This is a side wall of the carrier's sloping battery pocket. The pocket is wet inside; the bay around its lower part is dry.

Datum: a point on the slope's outer face, 3.9 mm above the tail plate's top. In side view:
- A 1.9 mm outer sheet rises rearward at 40° for 174 mm, runs level to 222 mm behind the datum, then turns down through a 16 mm, 45° corner.
- A folded liner lies under it. Its outside ends 57.9 mm down the slope, and its floor is 95.9 mm below the slope.
- A battery guide is held by M4 screws 60, 155 and 170 mm up the slope, 30 mm deep. It runs from 50 mm down the slope to 180 mm up.
- The catch's boss hangs 23.5 mm under the floor, 154 mm up; shield it from the side, but leave its knob free from below.

A knock puts 300 N on the guide. 600 a year.

One flat sheet of 1.9 mm S235 does it, the same thickness as the sheets it is welded to. It is laser cut, with no bends.

The edge follows the underside of the outer sheet and the outside of the liner. Its corners copy their bends, at 2 mm and 3.9 mm, so the seams stay closed for a watertight weld.

Behind the liner's floor the sheet carries on as a skirt, down to the level of the tail plate's top. That covers the catch's boss from the side, while the knob reaches out below.

The three guide holes are 4.5 mm. They share the 300 N evenly only if the knock falls at the screws' centre, 128.3 mm up the slope. The worst knock is across the guide's lower end, 178.3 mm from there. The lowest screw is 68.3 mm from the centre, and the squares of the three distances add up to 7117 mm², so it takes 300 / 3 + 300 x 178.3 x 68.3 / 7117 = 613 N. On 4 x 1.9 mm of sheet that is 81 MPa, well under the steel's yield of 235 MPa. The lowest hole lies 19 mm above the tail plate, so water that gets past a screw runs outside and not into the dry bay. Long cut edges are brushed to a 0.3 mm break.

The part in FreeCAD (millimetres):

```python
"""Pocket cheek. x runs through the sheet, y to the rear and z up; the datum on the slope lies at y = 445, z = 306.9."""

import math
import FreeCAD as App
import Part
from FreeCAD import Vector


def sin(degrees):
    return math.sin(math.radians(degrees))


def cos(degrees):
    return math.cos(math.radians(degrees))


THIN = 1.9
BEND_R = 2
BREAK = 0.3
LONG_EDGE = 40  # on sheets too large for the tumbler, cut edges from this length on are brushed to the break
CLEAR = {3: 3.4, 4: 4.5, 5: 5.5, 6: 6.6, 8: 9, 10: 11}
FRAME_Z = 305
TAIL_GAP = 2  # from the frame's top down to the tail plate's top
TAIL_Z = FRAME_Z - TAIL_GAP
RAKE = 40
POCKET_Y = 445
POCKET_Z = FRAME_Z + THIN
POCKET_FOOT_Y, POCKET_TOP_Z, POCKET_REAR_Y, POCKET_CORNER = 418, 419, 683, 16
POCKET_END_U = -56
POCKET_FLOOR_N = -94
GUIDE_N = -30
GUIDE_SCREWS = (60, 155, 170)
X = Vector(1, 0, 0)
Z = Vector(0, 0, 1)


def outline(corners):
    """A closed face through corners (y, z), or (y, z, radius) where one is rounded."""
    points = [Vector(0, c[0], c[1]) for c in corners]
    bends = []
    for i, corner in enumerate(corners):
        point = points[i]
        if len(corner) == 2:
            bends.append((point, None, point))
            continue
        radius = corner[2]
        a = (points[i - 1] - point).normalize()
        b = (points[(i + 1) % len(points)] - point).normalize()
        half = a.getAngle(b) / 2
        reach = radius / math.tan(half)
        middle = point + (a + b).normalize() * (radius / math.sin(half) - radius)
        bends.append((point + a * reach, middle, point + b * reach))
    edges = []
    for (start, middle, stop), following in zip(bends, bends[1:] + bends[:1]):
        if middle is not None:
            edges.append(Part.Arc(start, middle, stop).toShape())
        edges.append(Part.LineSegment(stop, following[0]).toShape())
    return Part.Face(Part.Wire(edges))


def beside(path, distance):
    """The path moved to its left by distance."""
    ways = [Vector(b[0] - a[0], b[1] - a[1], 0).normalize() for a, b in zip(path, path[1:])]
    moved = []
    for point, a, b in zip(path, ways[:1] + ways, ways + ways[-1:]):
        spot = Vector(point[0], point[1], 0) + Z.cross(a + b) * (distance / (1 + a.dot(b)))
        moved.append((spot.x, spot.y))
    return moved


def long_cut_edges(sheet):
    """The long square edges of a sheet's rim; a chamfer runs on from them round the bends and the rounded corners."""
    return [edge for edge in sheet.Edges if isinstance(edge.Curve, Part.Line) and edge.Length > LONG_EDGE]


def raked(u, n):
    """(y, z) of a point given along and across the pocket's slope."""
    return POCKET_Y + u * cos(RAKE) - n * sin(RAKE), POCKET_Z + u * sin(RAKE) + n * cos(RAKE)


def u_at(z, n):
    return (z - POCKET_Z - n * cos(RAKE)) / sin(RAKE)


def pocket_crest():
    """The pocket's outside from its rear corner to its foot."""
    corner_z, foot_z = POCKET_TOP_Z - POCKET_CORNER, TAIL_Z + THIN
    return [(POCKET_REAR_Y, corner_z - POCKET_CORNER), (POCKET_REAR_Y, corner_z), (POCKET_REAR_Y - POCKET_CORNER, POCKET_TOP_Z),
            raked(u_at(POCKET_TOP_Z, 0), 0), raked(u_at(foot_z, 0), 0), (POCKET_FOOT_Y, foot_z)]


brushed = True

_, rear, top, brow, _, _ = beside(pocket_crest(), THIN)
end, floor = POCKET_END_U - THIN, POCKET_FLOOR_N - THIN
cheek = outline([
    (*rear, BEND_R), (*top, BEND_R), (*brow, BEND_R), (*raked(end, -THIN), BEND_R + THIN), (*raked(end, floor), BEND_R + THIN),
    raked(u_at(TAIL_Z, floor), floor), (rear[0], TAIL_Z, 6)]).extrude(X * THIN)
for u in GUIDE_SCREWS:
    cheek = cheek.cut(Part.makeCylinder(CLEAR[4] / 2, THIN, Vector(0, *raked(u, GUIDE_N)), X))
if brushed:
    cheek = cheek.makeChamfer(BREAK, long_cut_edges(cheek))

result = cheek
Part.show(result)
```
